Ground frame of an indoor robot of up to 75 kg. Datum: plan centre, z from the floor, mm.
- On top: two 20 square cross members, 516 long, at y ±138. Four posts with M8 threads at (±195, -294) and (±238, 282), each bringing 130 N and 19 N m. Four roof posts with M6 threads at (±97, ±228). Eight electrical modules beyond the cross members, each on two M4 screws.
- Underneath, at z 134: two drive blocks at x ±126, with M8 threads at y ±116 and ±160 and 6 mm dowels at y ±100. They set the wheels' toe. Brackets for ultrasonic sensors, on M4 screws at (±40, ±299), (±245, ±242) and (±245, ±256).
- Springs push up at (±154, ±138): 150 N, 340 at most. At full travel the castor arms' 20 mm rubber buffers land on the underside at (±154, ±164).
- Passing through: a battery tray, 176 x 236, in the middle, held with its bridge by M5 screws from above at (±104, ±102), (±104, -58) and (±104, 2); wheels 165 x 52 at (±205, 0), axle at z 82.5; castor arms, rising to z 159 from y ±180 outward, with forks sweeping 36 about (±154, ±247); cables, in nine grommets for 20 mm holes.
- Around it: a 3 mm plastic shell through (±103, ±348) and (±272, ±312) at z 80, leaning in 1°. Its M5 screws enter at z 103, 42 to either side of the corners (±272, ±312). Two more hold a charging plate on the tail, at (±50, 348) and z 117, with its cables passing between them. M4 screws for the safety edges, in 9 mm wide inserts, stand 3 mm out of the shell's inside at z 100, at (±48, ±348) and (±125, ±343).
- 200 a year.

The frame has to join many parts at one level and also hold an upright shell all round. One laser-cut S235 sheet, 3 mm thick, does both: it lies at z 134 to 137, and a flange behind each of the eight shell walls reaches down to z 84. The flanges stiffen the sheet and take clinch nuts for the shell's screws. They stop 32 mm short of each corner, so the brake can fold them without corner joints.

A gap of 1.5 mm to the shell leaves room for scatter in forming and bending. The safety edges' screws reach further in: four enter 13 mm holes in the nose and tail flanges, and the other four pass between the flanges' ends. Thirteen 26 mm holes lighten each side flange.

Each drive block's dowels enter a 6.1 mm hole and a 6.2 mm wide slot. The play is 0.15 mm over 200 mm, under 0.05° of toe, while the slot forgives the dowels' pitch. The wheel openings are 144 mm long, against the tyre's 129 mm chord at that height.

The part in CadQuery (millimetres):

```python
"""Chassis. A plate with a flange behind each wall of the shell."""

from math import cos, hypot, radians, sin, tan
import cadquery as cq

BASE_X, BASE_Y = 272, 312  # corners, at the lower edge
NOSE_X, NOSE_Y = 103, 348  # middle facet of the nose; the tail is alike
BASE_LOW = 80
BASE_DRAFT = 1  # upright walls lean for the hollow forming tool
BASE_WALL = 3
EDGE_SCREW_Z = 100
EDGE_SCREW_X = 48
CLAMP_SCREW = (42, 23)  # from the corner, above the lower edge
CHARGE_UP = 37
CHARGE_PITCH = 100
LIDAR_Y = -28
FRONT_STRUT, REAR_STRUT = (195, -294), (238, 282)
CLEAR = {6: 6.6, 8: 9}
CLINCH = {4: 5.4, 5: 6.4}  # self-clinching nuts: hole
CHASSIS_Z, CHASSIS_T, CHASSIS_LOW, CHASSIS_INSET = 134, 3, 84, 12
FLANGE_HOLE, FLANGE_HOLE_UP, FLANGE_HOLE_PITCH, FLANGE_HOLES = 26, 28, 36, 13  # lighten the side flanges
SHELL_GAP = 1.5
BEAM_Y = 138
ROOF_BEAM_Y = 228
ROOF_POST_X = 97
ARCH_CORNER = 4
WHEEL_ARCH = (60, 144)  # inside
CASTOR_ARCH = [(42, -71), (42, 17), (17, 42)]
WELL_X = 86
WELL_Y = 116
WELL_T = 2
WELL_SCREW_X, WELL_SCREW_Y = 104, 102
BRIDGE_W = 90
SONAR_Y = 283
CORNER_SONAR_AT = (245, 271)
CORNER_SONAR_FOOT = 36
EAR = 12
FLANGE_GAP = 32
GROMMET_HOLE = 20
GROMMET_X, GROMMET_Y, CHARGE_GROMMET_Y, CHARGE_HOLE = 244, 212, 319, 12
TYRE_X = 205
MOTOR_LEAD = (40, 30, 17)
CASTOR_X = 154
CASTOR_Y = 247
ARM_T = 20
PIVOT_COLLAR = (24, 2)
BUSH = (18, 24, 12, 1)  # seat, flange, length, flange's thickness
BLOCK_T = 30
BLOCK_SCREW_YS = (116, 160)
BLOCK_DOWEL_Y = 100
DOWEL_HOLE = 6.1
DOWEL_SLOT = (10, 6.2)
SEAT_PEG = 8
SIDES = (-1, 1)
CORNERS = [(-1, -1), (1, -1), (1, 1), (-1, 1)]


def four(x, y):
    return [(sx * x, sy * y) for sx, sy in CORNERS]


def both_halves(half):
    """A closed outline from its +x half."""
    return [*half, *[(-x, y) for x, y in reversed(half)]]


def all_quarters(quarter):
    """A closed, anticlockwise outline from one quarter, listed from the y axis to the x axis."""
    return both_halves([*[(x, -y) for x, y in quarter], *reversed(quarter)])


def walls(outline, z, lean):
    """A plane on each wall that rises from an outline: x along it, y up it, z out of it."""
    planes = []
    for a, b in zip(outline, outline[1:] + outline[:1]):
        along = (cq.Vector(*b) - cq.Vector(*a)).normalized()
        normal = (along.y * cos(lean), -along.x * cos(lean), sin(lean))
        planes.append(cq.Plane(((a[0] + b[0]) / 2, (a[1] + b[1]) / 2, z), along, normal))
    return planes


def wall_holes(wall, d, points):
    """Holes that run inward from a wall, through the flange behind it."""
    return cq.Workplane(wall).pushPoints(points).circle(d / 2).extrude(-10)


LEAN = radians(BASE_DRAFT)
BASE_PLAN = all_quarters([(NOSE_X, NOSE_Y), (BASE_X, BASE_Y)])
BASE_WALLS = walls(BASE_PLAN, BASE_LOW, LEAN)  # left cheek first, anticlockwise
LEFT_WALL, TAIL_WALL, RIGHT_WALL, NOSE_WALL = BASE_WALLS[1], BASE_WALLS[3], BASE_WALLS[5], BASE_WALLS[7]
CHEEK_L = hypot(BASE_X - NOSE_X, NOSE_Y - BASE_Y)
CHARGE_SPOTS = [(s * CHARGE_PITCH / 2, CHARGE_UP) for s in SIDES]
FOOT_SPOTS = [(s * x, y) for s in SIDES for x, y in (FRONT_STRUT, REAR_STRUT)]
CHASSIS_TOP = CHASSIS_Z + CHASSIS_T
PIVOT_GAP = PIVOT_COLLAR[1] + BUSH[3]
BLOCK_X = CASTOR_X - ARM_T / 2 - PIVOT_GAP  # its outer face
BLOCK_MID = BLOCK_X - BLOCK_T / 2
BLOCK_THREADS = [p for y in BLOCK_SCREW_YS for p in four(BLOCK_MID, y)]
SPRING_SPOTS, WHEEL_ARCH_SPOTS = four(CASTOR_X, BEAM_Y), [(s * TYRE_X, 0) for s in SIDES]
GROMMET_SPOTS = [
    *((s * (BLOCK_X + MOTOR_LEAD[2]), -s * MOTOR_LEAD[1]) for s in SIDES),
    *((k * GROMMET_X, s * GROMMET_Y) for s in SIDES for k in (-1, 0, 1)),
    (0, CHARGE_GROMMET_Y),
]
WELL_SPOTS = four(WELL_SCREW_X, WELL_SCREW_Y)
BRIDGE_SPOTS = [(x, LIDAR_Y + y) for x, y in four(WELL_SCREW_X, BRIDGE_W / 2 - 15)]
SONAR_BRACKET_SPOTS = four(40, SONAR_Y + 16)
CORNER_BRACKET_SPOTS = [p for y in (7, 21) for p in four(CORNER_SONAR_AT[0], CORNER_SONAR_AT[1] - CORNER_SONAR_FOOT + y)]
CHASSIS_MODULES = {  # width, x, y
    "Contactor": (44, -38, 176),
    "Main fuse": (60, 44, 170),
    "Charge fuse": (26, 45, 212),
    "Minus busbar": (66, 0, 252),
    "Converter": (110, 0, -260),
    "Controller fuse": (26, -45, -212),
    "Torso fuse": (26, 45, -212),
    "Safety relay": (100, 0, -174),
}
EAR_SPOTS = [(x + s * (width + EAR) / 2, y) for width, x, y in CHASSIS_MODULES.values() for s in SIDES]

# section of the flange: x out of the wall's lower edge, y up
low, top = (-BASE_WALL - SHELL_GAP - (z - BASE_LOW) * tan(LEAN) for z in (CHASSIS_LOW, CHASSIS_TOP))
outer_bend = (top, CHASSIS_TOP)
inner_bend = (top - CHASSIS_T * cos(LEAN) / (1 + sin(LEAN)), CHASSIS_Z)
flange = (
    cq.Sketch()
    .polygon([
        (low, CHASSIS_LOW),
        outer_bend,
        (top - 15, CHASSIS_TOP),
        (top - 15, CHASSIS_Z),
        inner_bend,
        (low - CHASSIS_T * cos(LEAN), CHASSIS_LOW - CHASSIS_T * sin(LEAN)),
        (low, CHASSIS_LOW),
    ])
    .vertices(cq.selectors.NearestToPointSelector((*outer_bend, 0)))
    .fillet(2 * CHASSIS_T)
    .reset()
    .vertices(cq.selectors.NearestToPointSelector((*inner_bend, 0)))
    .fillet(CHASSIS_T)
    .reset()
)

# plate and flanges
plate_plane = cq.Plane((0, 0, CHASSIS_Z), (1, 0, 0), (0, 0, 1))
chassis = (
    cq.Workplane(plate_plane)
    .polyline(BASE_PLAN).close()
    .offset2D(-CHASSIS_INSET, "intersection")
    .extrude(CHASSIS_T)
    .edges("|Z").fillet(3)
)
for a, b in zip(BASE_PLAN, BASE_PLAN[1:] + BASE_PLAN[:1]):
    dx, dy = b[0] - a[0], b[1] - a[1]
    section_plane = cq.Plane(((a[0] + b[0]) / 2, (a[1] + b[1]) / 2, 0), (dy, -dx, 0), (-dx, -dy, 0))
    chassis = chassis.union(
        cq.Workplane(section_plane).placeSketch(flange).extrude(hypot(dx, dy) / 2 - FLANGE_GAP, both=True)
    )

# openings for the well, the wheels and the castors
well = (
    cq.Workplane(plate_plane)
    .rect(2 * (WELL_X + 2 * WELL_T) + 1, 2 * (WELL_Y + 2 * WELL_T))
    .extrude(CHASSIS_T)
    .edges("|Z").fillet(3)
)
wheel_arches = (
    cq.Workplane(plate_plane)
    .pushPoints(WHEEL_ARCH_SPOTS)
    .rect(*WHEEL_ARCH)
    .extrude(CHASSIS_T)
    .edges("|Z").fillet(ARCH_CORNER + 2)
)
castor_cutout = (
    cq.Workplane(plate_plane)
    .polyline(both_halves(CASTOR_ARCH)).close()
    .extrude(CHASSIS_T)
    .edges("|Z").fillet(ARCH_CORNER + 2)
)
chassis = chassis.cut(well).cut(wheel_arches)
for s in SIDES:
    arch = castor_cutout.translate((s * CASTOR_X, CASTOR_Y, 0))
    chassis = chassis.cut(arch).cut(arch.rotate((0, 0, 0), (0, 0, 1), 180))

# holes in the flanges
side_holes = [(FLANGE_HOLE_PITCH * (k - FLANGE_HOLES // 2), FLANGE_HOLE_UP) for k in range(FLANGE_HOLES)]
side_clamps = [(s * (BASE_Y - CLAMP_SCREW[0]), CLAMP_SCREW[1]) for s in SIDES]
for wall in (LEFT_WALL, RIGHT_WALL):
    chassis = chassis.cut(wall_holes(wall, FLANGE_HOLE, side_holes))
    chassis = chassis.cut(wall_holes(wall, CLINCH[5], side_clamps))
for wall, s in zip(BASE_WALLS[::2], (1, -1, 1, -1)):
    chassis = chassis.cut(wall_holes(wall, CLINCH[5], [(s * (CHEEK_L / 2 - CLAMP_SCREW[0]), CLAMP_SCREW[1])]))
for wall in (NOSE_WALL, TAIL_WALL):
    chassis = chassis.cut(wall_holes(wall, 13, [(s * EDGE_SCREW_X, EDGE_SCREW_Z - BASE_LOW) for s in SIDES]))
chassis = chassis.cut(wall_holes(TAIL_WALL, CHARGE_HOLE + 4, [(0, CHARGE_UP)]))  # the shell's smaller hole keeps the cables off this edge
chassis = chassis.cut(wall_holes(TAIL_WALL, CLINCH[5], CHARGE_SPOTS))

# holes in the plate
chassis = (
    chassis.copyWorkplane(cq.Workplane("XY", origin=(0, 0, CHASSIS_TOP)))
    .pushPoints(GROMMET_SPOTS).hole(GROMMET_HOLE)
    .pushPoints(FOOT_SPOTS + BLOCK_THREADS).hole(CLEAR[8])
    .pushPoints(four(ROOF_POST_X, ROOF_BEAM_Y)).hole(CLEAR[6])
    .pushPoints([(s * BLOCK_MID, -s * BLOCK_DOWEL_Y) for s in SIDES]).slot2D(*DOWEL_SLOT, 90).cutThruAll()
    .pushPoints(SPRING_SPOTS).hole(SEAT_PEG)
    .pushPoints([(s * BLOCK_MID, s * BLOCK_DOWEL_Y) for s in SIDES]).hole(DOWEL_HOLE)
    .pushPoints(SONAR_BRACKET_SPOTS + EAR_SPOTS + CORNER_BRACKET_SPOTS).hole(CLINCH[4])
    .pushPoints(WELL_SPOTS + BRIDGE_SPOTS).hole(CLINCH[5])
)

result = chassis
```
